This part holds a small steering gearmotor at the end of a worm housing, inside a rectangular tube. Datum: the worm's axis on the housing's end face; z points to the motor, y down.

The housing's face exists only at x below −18, with M4 threads at x −25, y ±9. The tube's walls are at y ±17 and x 17.

The motor is 32 across and weighs 0.5 kg. It has a 16 pilot, four M3 threads 6 deep on a 26 circle at 45°, and an 8 shaft, 24 long. The shaft must fill a coupling hub, 11 long and 25 across, whose near end lies at z −1. The coupling accepts 2 mm of offset.

Peak torque is 5 N m. The tube is greasy at worst, not wet. We need 120 a year.

The shaft length sets the thickness. A 24 mm shaft minus the 11 mm hub and its 1 mm gap leaves 12, so I take 12 mm plate of 6061.

The housing offers a face on one side only, so the plate reaches from x −31 to 15 and hangs the motor beside its two screws. They stand 18 mm apart and hold 5 N m with 280 N each. At 31 high the plate clears the tube's walls by 1.5.

The coupling turns 1 mm from the plate's inner face, so the four M3 screws are countersunk there. A 16 mm screw reaches 4 mm into the motor.

The outline is laser-cut. The 16.05 pilot is then reamed and the screw holes drilled in one jig, which keeps motor and housing holes in register. The 4.5 holes for M4 leave some error of centring, well within the coupling's 2 mm.

CAD program (FreeCAD, mm):

```python
"""Motor plate. Holds the steering gearmotor against its torque, up to 0.7 off the worm's axis, which the coupling takes; z = 0 lies on the housing"""

import math
import FreeCAD as App
import Part
from FreeCAD import Vector

BOTH = (-1, 1)


def ring_of(circle, angles, z=0):
    """Places on a bolt circle of that diameter about the z axis."""
    return [(circle / 2 * math.cos(math.radians(a)), circle / 2 * math.sin(math.radians(a)), z) for a in angles]


CLEARANCE = {3: 3.4, 4: 4.5, 5: 5.5, 6: 6.6}
COUNTERSINK = {3: 6.72, 4: 8.96, 5: 11.2}  # ISO 10642
DIAGONALS = (45, 135, 225, 315)
MOTOR_PLATE_X, MOTOR_PLATE_H, MOTOR_PLATE_T, MOTOR_PLATE_SCREWS = (-31, 15), 31, 12, [(-25, s * 9, 0) for s in BOTH]
STEER_PILOT = 16
STEER_MOTOR_CIRCLE = 26


def holes(mouths, d, depth):
    return [Part.makeCylinder(d / 2, depth, Vector(*mouth)) for mouth in mouths]


def coned(mouths, wide, narrow):
    """A 90 degree countersink or lead-in."""
    return [Part.makeCone(wide / 2, narrow / 2, (wide - narrow) / 2, Vector(*mouth)) for mouth in mouths]


def countersunk(mouths, d, depth):
    return holes(mouths, CLEARANCE[d], depth) + coned(mouths, COUNTERSINK[d], CLEARANCE[d])


def panel(xs, width, thickness, radius):
    box = Part.makeBox(xs[1] - xs[0], width, thickness, Vector(xs[0], -width / 2, 0))
    corners = [e for e in box.Edges if abs(e.CenterOfMass.z - thickness / 2) < 1e-6]
    return box.makeFillet(radius, corners)


part = panel(MOTOR_PLATE_X, MOTOR_PLATE_H, MOTOR_PLATE_T, 2)
part = part.cut(
    holes([(0, 0, 0)], STEER_PILOT + 0.05, MOTOR_PLATE_T)
    + countersunk(ring_of(STEER_MOTOR_CIRCLE, DIAGONALS), 3, MOTOR_PLATE_T)
    + holes(MOTOR_PLATE_SCREWS, CLEARANCE[4], MOTOR_PLATE_T)
)

result = part
Part.show(result)
```
